Inside an air lubricator, this piece lines the passage where oil drops meet the air, and clamps a rubber flap that narrows the flow. Datum: a step in the body's bore; distances run downstream.

- Body bore: 23 from the step, tapped M24×1 between 12.6 and its mouth at 22.6. The piece enters through a 24.5 port, by hand with a key.
- Flap: 21.2 across, 2.8 thick, in a 21.5 pocket 2.4 deep behind the step. Its rim must be nipped and its 18.6 window left open.
- Oil drops arrive through a 3 hole in the top of the bore, 3.1 from the step. They must reach the air whatever angle the piece stops at.
- Flow up to 5,000 l/min at 6 bar; VG 32 oil; 0–80 °C.
- 8,000 pieces a year.

Since the thread can stop at any angle, the oil cannot rely on one hole lining up. A groove 2 mm wide runs round the outside at 3.1 mm, under the drip hole, and two 1.6 mm holes lead from it into the throat.

The front end, 22.8 mm across, screws home on the step, so the flap is always nipped by the same 0.4 mm however hard the key is turned. The throat starts at 18.6 mm, flush with the flap's window, and opens to 19.8 mm. That taper slows the air a little and is also the draft for the mould's slide.

Only the last 7 mm is threaded; the rest slides in the plain bore. Two slots, 3 mm wide, take the key. Acetal stands oil and 80 °C, and a split mould forms thread, groove and holes together, with walls of about 1.5 to 2 mm, and 1.3 mm under the groove.

The part in FreeCAD (millimetres):

```python
"""Venturi insert. Throat and diffuser, with an oil groove round it; screwed home on its step, it holds the flap's rim."""

import FreeCAD as App
import Part
from FreeCAD import Vector
from math import radians, tan

DOME_X = -9
FLAP_X = -13
FLAP_NIP = 2.4
THROAT_R = 9.3
VENTURI_THREAD = 24
DRIP_X = DOME_X + 1.5


def turned(profile):
    """Revolves a profile of (radius, height)."""
    points = [Vector(radius, 0, height) for radius, height in profile]
    section = Part.Face(Part.makePolygon(points + points[:1]))
    return section.revolve(Vector(0, 0, 0), Vector(0, 0, 1), 360)


def pad(at, w, h, length, draft=1):
    """A rectangular pocket that narrows on its way down."""
    outlines = []
    for depth in (0, length):
        inset = depth * tan(radians(draft))
        x, y = w / 2 - inset, h / 2 - inset
        corners = [(-x, -y), (x, -y), (x, y), (-x, y), (-x, -y)]
        outlines.append(Part.makePolygon([at + Vector(cx, cy, -depth) for cx, cy in corners]))
    return Part.makeLoft(outlines, True, True)


INSERT_L, INSERT_THREAD, OIL_WAY = 22, 15, DRIP_X - FLAP_X - FLAP_NIP

crest = VENTURI_THREAD / 2
r = crest - 0.6
venturi = turned([(THROAT_R, 0), (r, 0), (r, OIL_WAY - 1.3), (r - 0.7, OIL_WAY - 1), (r - 0.7, OIL_WAY + 1), (r, OIL_WAY + 1.3), (r, INSERT_THREAD - 0.6),
                  (crest, INSERT_THREAD), (crest, INSERT_L), (THROAT_R + 0.6, INSERT_L)])
venturi = venturi.cut(Part.makeCylinder(1.6 / 2, 2 * crest, Vector(0, -crest, OIL_WAY), Vector(0, 1, 0)))
venturi = venturi.cut(pad(Vector(0, 0, INSERT_L), 3, 2 * crest + 2, 1.5, 2))  # key slots

result = venturi
Part.show(result)
```
